The climbing arm of a robot is a thin-walled tube. At its end it needs something solid to hold the gripping head and the winch cord's screw.

- Tube: inside 47.6 x 22.2 mm, wall 1.6 mm.
- Datum: the tube's end face, on its centreline.
- Head: a plate across the end, with two M5 screws 12.7 mm to each side along the tube's wide direction, each pulling up to 2.3 kN.
- Cord: an M8 screw through the middle of one narrow side, 25.4 mm from the end. It pulls 3.1 kN sideways, 4.7 mm outside this part's face, and reaches 15.3 mm into it.
- An M5 screw through the middle of a wide side, 12.7 mm from the end, keeps the part in place.
- One a year.

Four screws from three sides need thread depth, so this is a solid block. I mill it from 6061-T6 to 47.4 x 22 mm, which slides into the tube with 0.2 mm to spare. Corners of 2 mm radius clear those inside the tube.

The cord's screw sets the length. At 38.1 mm, the block reaches 8.7 mm past the edge of the M8 thread. The two M5 threads from the end are 12 mm deep, and their drill points stop almost 6 mm before the M8 hole. The retaining screw's thread goes right through between them.

The M8 thread is 18 mm deep, more than the screw needs. The cord pulls it sideways and tries to lever it out. Over 15.3 mm that presses the thread with 25 MPa on average and about 150 at the mouth, which the alloy bears without yielding.

CAD program (OpenSCAD, mm):

```openscad
// Arm plug.

$fn = 96;

GRID = 12.7;
THREAD_PITCH = [[3, 0.5], [4, 0.7], [5, 0.8], [6, 1.0], [8, 1.25]];
PLUG_W = 47.4;
PLUG_T = 22;
ARM_L = 152.4;
ARM_TAIL = 25.4;
CORD_LEVER = 8 * GRID;
CORD_TAP = 18;
ARM_PLUG_L = 38.1;
HEAD_TAP = 12;
eps = 0.01;


// Diameter and full depth of the hole for a blind thread.
function tap_drill(size, depth, spare = 3) =
    let (pitch = lookup(size, THREAD_PITCH))
    [round((size - pitch) * 10) / 10, depth + spare * pitch];


// What drill and tap take out, downward from z = 0.
module blind_thread(size, depth, spare = 3) {
    drill = tap_drill(size, depth, spare);
    core = drill[0];
    drilled = drill[1];
    point = core / 2 / tan(59);
    rotate_extrude()
        polygon([
            [0, eps], [0, -drilled - point], [core / 2, -drilled],
            [core / 2, -depth], [size / 2, -depth], [size / 2, eps]
        ]);
}


// Fills a tube's end, its top face flush at z = length. Tapped M5 through its wide walls.
module plug(across, length) {
    difference() {
        linear_extrude(length)
            offset(r = 2)
                square([PLUG_W - 4, PLUG_T - 4], center = true);
        for (x = across)
            translate([x, 0, length - GRID])
                rotate([90, 0, 0])
                    cylinder(r = 2.5, h = PLUG_T + 2 * eps, center = true);
    }
}


CORD_THREAD = [-PLUG_W / 2, 0, ARM_PLUG_L - (ARM_L - ARM_TAIL - CORD_LEVER)];

difference() {
    plug([0], ARM_PLUG_L);
    for (x = [-GRID, GRID])
        translate([x, 0, ARM_PLUG_L])
            blind_thread(5, HEAD_TAP);
    translate(CORD_THREAD)
        rotate([0, -90, 0])
            blind_thread(8, CORD_TAP);
}
```
